Design the housing that turns on a robot arm's foot and carries the shoulder joint at its side. Datum: the vertical axis and the tooth plane below; 0° points to the shoulder joint.

- The drive enters from below. Its Ø170 flange seats upward at height 79 ±0.2, on twelve M6 on a 158 mm circle, the first at 15°, tightened from above. Three M3 heads and a sensor lead stand up on that circle, at 0°, 90°, 270° and 180°. Its motor is Ø116.
- A loose sealing ring lies against the lower end at height 13, centred on a Ø194 nose.
- Shoulder joint: axis level, at height 113.3; tooth plane 116 from the vertical axis. Face teeth have 24 pitches, 30° flanks, Ø142 to Ø164; the mate has one wide tooth. The clamp grips a Ø164 rim and Ø152 neck within 11.5 mm.
- Cover: rim 190.9 high on the axis, rising 14° toward the shoulder; three M4 screws 90 from the axis, at 60°, 180° and 300°. Round them the cover's feet stand on level seats, at heights 200.1, 166.4 and 200.1.
- Load 740 N m, and up to 1,010 N m when the shoulder's brake stops the moving arm in a power failure; IP65, 1,000 a year.

Two barrels crossing at a right angle need a cored inside, so this is an A356 gravity die casting on a sand core, heat treated to T6. Milling it from solid would turn most of the block into chips.

The vertical barrel swells from Ø196 to Ø201, with a 5.5 mm wall. Even at 1,010 N m its plain section sees only some 7 MPa, so the machined seats get the extra metal. A 10 mm ledge carries the drive, with a Ø170 pilot below it. Four more holes between the M6 holes take the three M3 heads, which clock the drive, and the sensor's lead.

In the branch the bore narrows to Ø132 behind the teeth, and a web ties the clamped neck to the wall. The crease between the barrels has a 3 mm radius.

Three lugs inside the slanted rim hold the cover's threads, so the screws stay out of the outer wall. The lower end is turned in one chucking with the ledge, which holds the 66 mm between them to ±0.05 mm. With the drive's own ±0.2 mm, the sealing ring's height over the lower tooth plane is held to ±0.25 mm.

The part in FreeCAD (millimetres):

```python
"""Base housing."""

import FreeCAD as App
import Part
from FreeCAD import Vector
from math import cos, radians, sin, tan

PITCH = {2: 0.4, 3: 0.5, 4: 0.7, 5: 0.8, 6: 1, 8: 1.25, 10: 1.5, 12: 1.75}
CLEAR = {2: 2.4, 3: 3.4, 4: 4.5, 5: 5.5, 6: 6.6, 8: 9, 10: 11, 12: 13.5}
HEAD = {2: 3.8, 3: 5.5, 4: 7, 5: 8.5, 6: 10, 8: 13, 10: 16, 12: 18}
LEAD_IN, BREAK = 0.5, 0.3
SLIDE_RING_T = 1.5
NOSE_STEP = 1
NOSE_L = 1.8
TEETH = 24
FLANK = 30
NECK_RADIUS = 1.5
POST_ANGLES = (60, 180, 300)
SWELL = 2.5
CREASE = 3
CAP_DRAFT = 1
LUG_DROP = 2
LUG_H = 14
LUG_TAP = 9.5
RIM_RISE = 4

# Large flange
r, rim, neck, bore, throat = 98, 82, 76, 71, 66
web, tip, lip, half = 7, 1.8, 4.5, 11.5

# Shoulder joint
height, reach, crown, slant = 113.3, 116, 122, 14
edge, dome, wall = 22, 5, 5.5
gear_r, bolt_r, bolt, bolts = 85, 79, 6, 12
flange_h, spline_h, race_h, rim_t, plate_t, ledge_t = 20, 17, 29, 4, 8, 10
post = 4

# The levels at which its parts stack up
race_z = flange_h + spline_h
rim_z = race_z + race_h + 1
gear_z = rim_z + rim_t
ledge_z = gear_z + plate_t
seat_z = ledge_z + ledge_t
end_z = half + SLIDE_RING_T
lug_r = r - 2 * post
top_z = height + crown
ledge_r = bolt_r - bolt - 1

ORIGIN, Y, Z = Vector(0, 0, 0), Vector(0, 1, 0), Vector(0, 0, 1)


def polar(radius, angle):
    return radius * cos(radians(angle)), radius * sin(radians(angle))


def circle_of(radius, count, start=None):
    """Evenly spaced points, which straddle +x unless start is given."""
    return [polar(radius, (180 / count if start is None else start) + 360 * k / count) for k in range(count)]


def drawn(outline):
    """The half section of a round piece, from a closed outline of (x, z) or (x, z, corner). A corner over 0 is a chamfer, under 0 a radius."""
    corners = []
    for before, here, after in zip(outline[-1:] + outline[:-1], outline, outline[1:] + outline[:1]):
        p = Vector(here[0], 0, here[1])
        if len(here) == 2:
            corners.append((p,))
            continue
        back = (Vector(before[0], 0, before[1]) - p).normalize()
        on = (Vector(after[0], 0, after[1]) - p).normalize()
        radius = max(-here[2], 0)
        half_angle = back.getAngle(on) / 2
        leg = radius / tan(half_angle) if radius else here[2]
        a, b = p + back * leg, p + on * leg
        if radius:
            middle = p + (back + on).normalize() * (radius / sin(half_angle) - radius)
            corners.append((a, middle, b))
        else:
            corners.append((a, b))
    edges = []
    for last, corner in zip(corners[-1:] + corners[:-1], corners):
        if last[-1].distanceToPoint(corner[0]) > 1e-6:
            edges.append(Part.LineSegment(last[-1], corner[0]).toShape())
        if len(corner) == 3:
            edges.append(Part.Arc(*corner).toShape())
        elif len(corner) == 2:
            edges.append(Part.LineSegment(*corner).toShape())
    return Part.Face(Part.Wire(edges))


def turned(outline):
    return drawn(outline).revolve(ORIGIN, Z, 360)


def flank_z(radius):
    return lip + (rim - radius) * tan(radians(FLANK))


def lip_outline():
    """From the tooth tips over the rim and down the clamp flank to the end of the neck."""
    return [(bore, -tip), (rim, -tip), (rim, lip), (neck, flank_z(neck), -NECK_RADIUS), (neck, half, -NECK_RADIUS)]


def root_depth(radius):
    return radius * sin(radians(90 / TEETH)) * tan(radians(FLANK))


def tooth_gaps():
    """What is cut from a flange's face. The pocketed flange loses the tooth that would meet the wide one."""
    quarter, over = radians(90 / TEETH), tip + BREAK
    sections = []
    for x in (bore - 2, rim + 1):
        wide = x * tan(quarter) + over / tan(radians(FLANK)) / cos(quarter)
        a, b, root = Vector(x, -wide, -over), Vector(x, wide, -over), Vector(x, 0, root_depth(x))
        sections.append(Part.makePolygon([a, b, root, a]))
    gap = Part.makeLoft(sections, True, True)
    gaps = [gap.rotated(ORIGIN, Z, (k + 0.5) * 360 / TEETH) for k in range(TEETH)]
    key_width = 2 * rim * sin(radians(180 / TEETH))
    pocket = Part.makeBox(rim - bore + 1.6, key_width, 2 * over - 0.2, Vector(bore - 0.8, -key_width / 2, 0.1 - over))
    return pocket.multiFuse(gaps)


# The teeth of a housing's branch, with z into the housing
branch_plane = App.Placement(Vector(reach, 0, height), App.Rotation(Y, -90))

# The slanted rim: high over the branch, low at the back
lid_plane = App.Placement(Vector(0, 0, height + r + RIM_RISE - r * tan(radians(slant))), App.Rotation(Y, -slant))


def skin_r(z):
    return r + SWELL - (z - height) * tan(radians(CAP_DRAFT))


def barrel(inset, low):
    """The skin that housing and cap share, or the room inside it."""
    shoulder_z = top_z - dome - inset
    solid = turned([(0, low), (r - inset - SWELL * (half - low) / (height - half), low), (r + SWELL - inset, height, -6 * r),
                    (skin_r(shoulder_z) - inset, shoulder_z, inset - edge), (r / 3, top_z - inset, -4 * r), (0, top_z - inset)])
    return solid.rotated(ORIGIN, Z, 180)


def seat_outline():
    """The ledge that the drive is screwed to, with the pilot round the drive's flange."""
    low, outer, spot = ledge_z - plate_t, r - 1.5, bolt_r + HEAD[bolt] / 2 + 0.75
    return [(ledge_r, ledge_z, LEAD_IN), (gear_r, ledge_z), (gear_r, low, 1), (outer, low),
            (outer, seat_z + 1.5), (spot, seat_z + 1.5), (spot, seat_z), (ledge_r, seat_z)]


def branch_room(out):
    # Where the throat ends, clear of the ledge
    web_z = min(half + web, reach - r + 0.5)
    room = turned([(0, -out), (throat, -out), (throat, web_z), (r - wall - 1, web_z + bore - throat, -3), (r - wall - 1, reach), (0, reach)])
    return room.transformed(branch_plane.toMatrix())


def housing_skin():
    """Barrel and branch as one solid, with the toothed lip on the branch."""
    branch = turned([*lip_outline(), (r, half), (r, reach), (0, reach), (0, lip), (bore, lip)])
    skin = barrel(0, half).fuse(branch.transformed(branch_plane.toMatrix()))
    crease = [e for e in skin.Edges if type(e.Curve) not in (Part.Circle, Part.Line)]
    return skin.makeFillet(CREASE, crease)


def lug_frames():
    """The seat of each of the cap's feet, with x outward."""
    frames = []
    for angle in POST_ANGLES:
        x, y = polar(lug_r, angle)
        z = round(lid_plane.Base.z + x * tan(radians(slant)) - LUG_DROP, 1)
        frames.append(App.Placement(Vector(x, y, z), App.Rotation(Z, angle)))
    return frames


def keyhole(radius, length, z):
    """Round at the origin, and straight from there along +x."""
    a, b = Vector(0, radius, z), Vector(0, -radius, z)
    c, d = Vector(length, -radius, z), Vector(length, radius, z)
    return Part.Face(Part.Wire([
        Part.Arc(a, Vector(-radius, 0, z), b).toShape(),
        Part.LineSegment(b, c).toShape(),
        Part.LineSegment(c, d).toShape(),
        Part.LineSegment(d, a).toShape(),
    ]))


def housing_room():
    lug = keyhole(post + 0.5, r - lug_r, -LUG_H).extrude(Vector(0, 0, LUG_H + 1))
    room = barrel(wall, -5).fuse(branch_room(5))
    room = room.cut(turned(seat_outline()))
    for frame in lug_frames():
        room = room.cut(lug.transformed(frame.toMatrix()))
    return room


def nose_outline():
    """The housing's mouth, turned for the slide ring."""
    return [(r - wall - 1, end_z), (r - NOSE_STEP, end_z, LEAD_IN), (r - NOSE_STEP, end_z + NOSE_L), (r + CREASE, end_z + NOSE_L)]


housing = housing_skin().cut(housing_room())
above = Part.makeBox(400, 400, 200, Vector(-200, -200, 0))
housing = housing.cut(above.transformed(lid_plane.toMatrix()))
housing = housing.cut(turned([*nose_outline(), (r + CREASE, 0), (r - wall - 1, 0)]))
for frame in lug_frames():
    seat = frame.Base
    housing = housing.cut(Part.makeCylinder(post + 1, 2 * LUG_DROP, seat))
    housing = housing.cut(Part.makeCylinder(post / 2, LUG_TAP, seat - Z * LUG_TAP))
    housing = housing.cut(Part.makeCylinder((post - PITCH[post]) / 2, LUG_TAP + 2, seat - Z * (LUG_TAP + 2)))
housing = housing.cut(tooth_gaps().transformed(branch_plane.toMatrix()))
for x, y in circle_of(bolt_r, bolts):
    housing = housing.cut(Part.makeCylinder(CLEAR[bolt] / 2, ledge_t, Vector(x, y, ledge_z)))
# The heads of the drive's three unit screws enter these holes and clock it; the fourth passes the encoder's lead
for x, y in circle_of(bolt_r, 4, 0):
    housing = housing.cut(Part.makeCylinder(CLEAR[6] / 2, ledge_t, Vector(x, y, ledge_z)))

result = housing
Part.show(result)
```
